Covers a floor robot's left wheel and holds its swinging arm down on the chassis. Positions are (rearward, to the left) of the robot's centre; heights from the floor, mm.

- Chassis: meets this part at height 33.1; screw bosses at (-70, 109), (51.5, 112) and (35, 138.5).
- Arm: pivots at x -48.4, height 33.1, on journals of 28.6 (left 106 to 108) and 8 (left 146 to 149). The chassis holds their lower halves.
- The arm's lever, 6 thick, at left 129 to 141.8, rises past height 68. It swings from 13.75° forward to 13.75° rearward and must be stopped at both ends.
- Wheel: 70 × 17, axle at (5.5, 118), height 35, when up.
- A spring hooks on at (16, 137.5), height 64.3, and pulls forward with 18 N for life.
- Wheel-drop switch: a 13 × 6 microswitch, 5.8 thick, lies flat on this part and is glued. Its two 2 mm holes are 6.5 apart, in line across the robot, with their middle at (-32.6, 126.8). The lever presses it when the wheel hangs.
- A roof lies above at height 71.5.
- Keep hair and dirt out of the robot.
- 100,000 a year.

Since the chassis holds the lower halves of the journals, this part is a hood that brings the upper halves. The arm is laid in from above and three screws close both pivots at once. It is injection moulded in ABS with 2 mm walls, and both half bores open at its foot, so the core forms them.

The roof lies at height 58. The tyre reaches 70, so a collar with 1.6 mm walls, open at the top, surrounds it and ends 0.4 mm under the robot's roof. The lever passes through a slot whose ends are the arm's stops.

The lasting spring pull decides the anchor. On a bare post, 18 N acting 6.3 mm above the roof would give about 9 MPa, and ABS creeps under that. A block 4.5 mm high ties the post to the rear wall and shortens the lever to 1.8 mm, which leaves about 2.5 MPa. A lip above the hook keeps it on, and a window under the lip lets the core form it.

The lever fills only 6.2 of the slot's 18.3 mm, so by itself the slot would leave a hole of about 12 × 13 mm from the wheel into the robot, and the window would add one of 5.9 × 5.6 mm. To keep hair and dirt out, a wall 1.6 mm thick at its foot rises from the roof to height 71.1, as the collar does, and together with the collar encloses the slot, the switch, the spring and its anchor. Only the 0.4 mm under the robot's roof stays open. The switch's two wires leave through a notch in the wall's top edge, 2.5 mm wide and 5 mm deep, which runs at 45° as they do; a dab of the switch's glue closes it round them.

The wall passes 0.2 mm from the slot's front end. Above height 58 the lever's front face is cut back so that it stands upright at the front stop; the slot and not the wall therefore stops the lever. Its front outer corner lies 155.6 mm from the robot's centre: above height 59 the side wall of the robot's shell stands at 157 mm, over the hood's front outer corner. Toward the rear the wall runs slightly outward, which leaves 2 mm for the mould's steel between it and the anchor's block.

The model, in FreeCAD:

```python
"""Left wheel housing. x points rearward, y to the robot's right and z up from the floor; it is drawn at +y and mirrored to the left, -y, at the end."""

import math
import FreeCAD as App
import Part
from FreeCAD import Vector

DRAFT, SHUT_OFF = 0.6, 3  # degrees: walls, and steel that shuts on steel
THIN = 2
CLEAR = 3.3


def polar(r, angle, centre=(0, 0)):
    return centre[0] + r * math.cos(math.radians(angle)), centre[1] + r * math.sin(math.radians(angle))


SHELL_Z = 71.5
AXLE = (5.5, 35)
TYRE_Y = 118
CASE_Y = 129
CASE_DEPTH = 12.8
SLEEVE_D = 28.6
TRUNNION_D = 8
PINION_TEETH = 12
WHEEL_STAGES = ((0.5, 46), (0.6, 50), (0.8, 40))  # module and teeth of each wheel: 53 to 1
ARM_L = sum(m * (PINION_TEETH + z) / 2 for m, z in WHEEL_STAGES)
ARM_TILT, ARM_DROP, LEVER_W = 2, 27.5, 6
ARM_PIVOT = polar(-ARM_L, ARM_TILT, AXLE)
LEVER_ANGLE = 90 + ARM_DROP / 2
HOUSING = [(-65.4, 105.8), (47, 105.8), (47, 133.5), (28.5, 133.5), (28.5, 148.6), (-65.4, 148.6)]
HOUSING_SCREWS, HOUSING_TOP = [(-70, 109), (51.5, 112), (35, 138.5)], 58
ARM_SPRING_Y, ARM_SPRING_END, ARM_SPRING_Z = 137.5, 16, 64.3
BRACE_L, BRACE_W, BRACE_H = 12, 9, 4.5  # ties the spring's anchor to the housing's rear wall
DROP_SWITCH = (-32.6, 126.8)


def rect(x0, x1, y0, y1):
    return [(x0, y0), (x1, y0), (x1, y1), (x0, y1)]


def oblong(at, w, h):
    return rect(at[0] - w / 2, at[0] + w / 2, at[1] - h / 2, at[1] + h / 2)


def normal(a, b):
    """Outward normal of the side from a to b of a counterclockwise polygon."""
    return Vector(b[1] - a[1], a[0] - b[0], 0).normalize()


def polygon(points, z, r=0, by=0):
    """Wire at height z through counterclockwise points, its corners rounded by r and the whole then grown."""
    corners = []
    for before, at, after in zip(points[-1:] + points[:-1], points, points[1:] + points[:1]):
        m, n = normal(before, at), normal(at, after)
        mitre = (m + n) * (1 / (1 + m.dot(n)))
        corner = Vector(at[0], at[1], z)
        if r:
            bend = r if m.cross(n).z > 0 else -r  # negative in an inside corner
            centre = corner - mitre * bend
            middle = (m + n).normalize()
            corners.append([centre + d * (bend + by) for d in (m, middle, n)])
        else:
            corners.append([corner + mitre * by])
    edges = []
    for corner, following in zip(corners, corners[1:] + corners[:1]):
        if r:
            edges.append(Part.Arc(*corner).toShape())
        edges.append(Part.LineSegment(corner[-1], following[0]).toShape())
    return Part.Wire(edges)


def prism(points, start, end, r=0, by=0, taper=DRAFT):
    """Solid that has the outline's size at start and narrows toward end."""
    inset = abs(end - start) * math.tan(math.radians(taper))
    return Part.makeLoft([polygon(points, start, r, by), polygon(points, end, r, by - inset)], True, True)


def cylinders(d, places, start, end):
    return [Part.makeCylinder(d / 2, end - start, Vector(x, y, start)) for x, y in places]


SWITCH_PINS, SWITCH_PEG = [(-3.25, 0), (3.25, 0)], 1.9  # for the 2 mm holes of a 13 x 6 microswitch


def lever_face(angle, way, z):
    """x of the spring lever's front (-1) or rear (1) face at height z."""
    a = math.radians(angle)
    return ARM_PIVOT[0] + (z - ARM_PIVOT[1]) / math.tan(a) + way * LEVER_W / 2 / math.sin(a)


def housing_notches():
    return [Part.makeCylinder((d + 0.3) / 2, y1 - y0, Vector(ARM_PIVOT[0], y0, ARM_PIVOT[1]), Vector(0, 1, 0))
            for d, y0, y1 in [(SLEEVE_D, 104, 110), (TRUNNION_D, 145, 150)]]


def anchor_window():
    """The opening under the lip that keeps the spring's hook on its post."""
    return prism(oblong((ARM_SPRING_END + 7, ARM_SPRING_Y), 5.9, 5.6), HOUSING_TOP - THIN, ARM_SPRING_Z + 1, taper=SHUT_OFF)


base = ARM_PIVOT[1]
fender = rect(-24.5, 36, TYRE_Y - 10, TYRE_Y + 10)

housing = prism(HOUSING, base, HOUSING_TOP, r=3)
housing = housing.cut(prism(HOUSING, base, HOUSING_TOP - THIN, r=3, by=-THIN))

for (x, y), (dx, dy, w, h) in zip(HOUSING_SCREWS, [(2.9, 0.5, 5.8, 5), (-2.9, 0, 5.8, 7), (0, -3.1, 7, 6.2)]):
    lug = Part.makeCylinder(7 / 2, THIN, Vector(x, y, base))
    lug = lug.fuse(Part.makeBox(w, h, THIN, Vector(x + dx - w / 2, y + dy - h / 2, base))).removeSplitter()
    housing = housing.fuse(lug).removeSplitter()

housing = housing.fuse(prism(fender, HOUSING_TOP, SHELL_Z - 0.4, r=1, by=1.6)).removeSplitter()
housing = housing.cut(prism(fender, HOUSING_TOP - THIN, SHELL_Z, r=1))

front, rear = lever_face(LEVER_ANGLE, -1, HOUSING_TOP), lever_face(LEVER_ANGLE - ARM_DROP, 1, HOUSING_TOP)
housing = housing.cut(Part.makeBox(rear - front, CASE_DEPTH + 0.6, THIN, Vector(front, CASE_Y - 0.3, HOUSING_TOP - THIN)))  # its ends stop the arm

anchor = prism(oblong((ARM_SPRING_END + 3.25, ARM_SPRING_Y), 6.5, 4.4), HOUSING_TOP, ARM_SPRING_Z + 4)  # the spring's anchor
brace = prism(oblong((ARM_SPRING_END + BRACE_L / 2, ARM_SPRING_Y), BRACE_L, BRACE_W), HOUSING_TOP, HOUSING_TOP + BRACE_H, r=1.5)
housing = housing.fuse(anchor).fuse(brace).removeSplitter()
housing = housing.cut(anchor_window())

room = [(front - 0.2, 119), (26.5, 119), (26.5, 144.3), (front - 0.2, 142.3)]  # round the slot, switch, spring and anchor
wall = prism(room, HOUSING_TOP, SHELL_Z - 0.4, by=1.6)
wall = wall.cut(prism(room, HOUSING_TOP, SHELL_Z - 0.4, taper=-DRAFT))
wall = wall.cut(prism(fender, HOUSING_TOP, SHELL_Z - 0.4, r=1, by=0.8))
housing = housing.fuse(wall).removeSplitter()  # its wall joins the collar and keeps hair and dirt in

notch = prism(oblong((0, 0), 2.5, 6), SHELL_Z, SHELL_Z - 5.4)  # notch for the switch's wires, closed with glue
notch.rotate(Vector(0, 0, 0), Vector(0, 0, 1), -45)
notch.translate(Vector(-33.1, 118.2, 0))
housing = housing.cut(notch)

pegs = cylinders(SWITCH_PEG, [(DROP_SWITCH[0], DROP_SWITCH[1] + u) for u, _ in SWITCH_PINS], HOUSING_TOP, HOUSING_TOP + 3)
housing = housing.multiFuse(pegs).removeSplitter()

for tool in cylinders(CLEAR, HOUSING_SCREWS, base, base + THIN) + housing_notches():
    housing = housing.cut(tool)

result = housing.removeSplitter().mirror(Vector(0, 0, 0), Vector(0, 1, 0))
Part.show(result)
```
